A pneumatic load cell needs a body that guides its piston and holds its damping oil. Heights start at the deck it stands on, which offers four M5 clearance holes on a 32 mm circle. A 10 mm rod comes up the axis in two bushes, 12 mm outside and 15 mm long. The piston's crown, 50 mm across, fills 34 to 42 mm; its skirt, 52 mm outside and 34 mm inside, hangs down to 24 mm. It must be able to sink 1 mm and then stop. The skirt dips into 6 ml of thick silicone oil that must never reach the rod. A diaphragm and an 80 mm cap close the top at 42 mm with six M5 on a 68 mm circle. In work the cap pulls up with 227 N; the cell is proved at 2 bar. 40 a year.

Bore, piston room and oil well share one axis, so the body is turned from 6061-T6 bar, with the well milled afterwards. One through bore, reamed to 12 mm, takes both bushes in line.

The top is 80 mm across to match the cap. A 56 mm room, 9 mm deep, takes the crown. Below it a ring-shaped well, 56 mm outside and 30 mm inside, goes down another 11 mm. The skirt hangs in it with 2 mm of oil gap on both sides. As it sinks, it has to drive the oil out from under it and up through those gaps, and as it rises, back again; that does the damping. Plain shear along the skirt's walls adds only about 1%.

The 30 mm post left in the middle has two jobs. It stands 11 mm above the well's floor and keeps the oil from the rod; 6 ml lies 3.4 mm deep in the empty well and rises to about 9 mm with the piston right down. It also stops the crown after 1 mm of travel.

A 3 mm breather at 37 mm keeps air from being trapped under the piston. The foot is 45 mm across, enough metal for four M5 threads 12 mm deep.

CAD program (CadQuery, mm):

```python
"""Cell body."""

import cadquery as cq

COARSE = {4: 0.7, 5: 0.8, 6: 1, 8: 1.25, 10: 1.5}  # pitch by thread size
LEAD = 0.5  # lead-in chamfer of bores and spigots


def tapped(size, thread):
    """A coarse thread in a hole that is drilled two pitches deeper."""
    pitch = COARSE[size]
    d = round(size - pitch + 0.01, 1)
    depth = thread + 2 * pitch
    return (
        cq.Workplane("XZ")
        .polyline(
            [
                (0, 0),
                (size / 2, 0),
                (size / 2, thread),
                (d / 2, thread),
                (d / 2, depth),
                (0, depth + 0.3 * d),
            ]
        )
        .close()
        .revolve(360, (0, 0), (0, 1))
        .val()
    )


CELL_D, CELL_FOOT_D, CELL_FOOT_H, CELL_H, CELL_EDGE = 80, 45, 20, 42, 1
CELL_ROOM_D, CELL_ROOM_H, CELL_BREATHER, BREATHER_Z = 56, 9, 3, 37
WELL_Z = 22
WELL_POST_D = 30
BUSH_OD = 12

foot = (
    cq.Workplane("XY")
    .circle(CELL_FOOT_D / 2)
    .extrude(CELL_FOOT_H)
    .faces("<Z")
    .edges()
    .chamfer(LEAD)
)
room = (
    cq.Workplane("XY", origin=(0, 0, CELL_H - CELL_ROOM_H))
    .circle(CELL_ROOM_D / 2)
    .extrude(CELL_ROOM_H)
)
body = (
    cq.Workplane("XY", origin=(0, 0, CELL_FOOT_H))
    .circle(CELL_D / 2)
    .extrude(CELL_H - CELL_FOOT_H)
    .edges("%CIRCLE")
    .chamfer(CELL_EDGE)
    .union(foot)
    .cut(room)
    .faces(">Z")
    .edges(cq.selectors.RadiusNthSelector(0))
    .chamfer(CELL_EDGE)
)

# the dashpot's well
well = (
    cq.Workplane("XY", origin=(0, 0, WELL_Z))
    .circle(CELL_ROOM_D / 2)
    .circle(WELL_POST_D / 2)
    .extrude(CELL_H - CELL_ROOM_H - WELL_Z)
)
bore = cq.Workplane("XY").circle(BUSH_OD / 2).extrude(CELL_H)
body = (
    body.cut(well)
    .cut(bore)
    .edges("%CIRCLE")
    .edges(cq.selectors.RadiusNthSelector(0))
    .chamfer(LEAD)
)

foot_screw, cell_screw = tapped(5, 12), tapped(5, 11)
foot_screws = (
    cq.Workplane("XY")
    .polarArray(32 / 2, 45, 360, 4)
    .eachpoint(lambda loc: foot_screw.moved(loc), True)
)
cell_screws = (
    cq.Workplane(cq.Plane((0, 0, CELL_H), (1, 0, 0), (0, 0, -1)))
    .polarArray(68 / 2, 30, 360, 6)
    .eachpoint(lambda loc: cell_screw.moved(loc), True)
)
breather = (
    cq.Workplane("YZ", origin=(-CELL_D / 2, 0, BREATHER_Z))
    .circle(CELL_BREATHER / 2)
    .extrude((CELL_D - CELL_ROOM_D) / 2 + 1)
)

result = body.cut(foot_screws).cut(cell_screws).cut(breather)
```
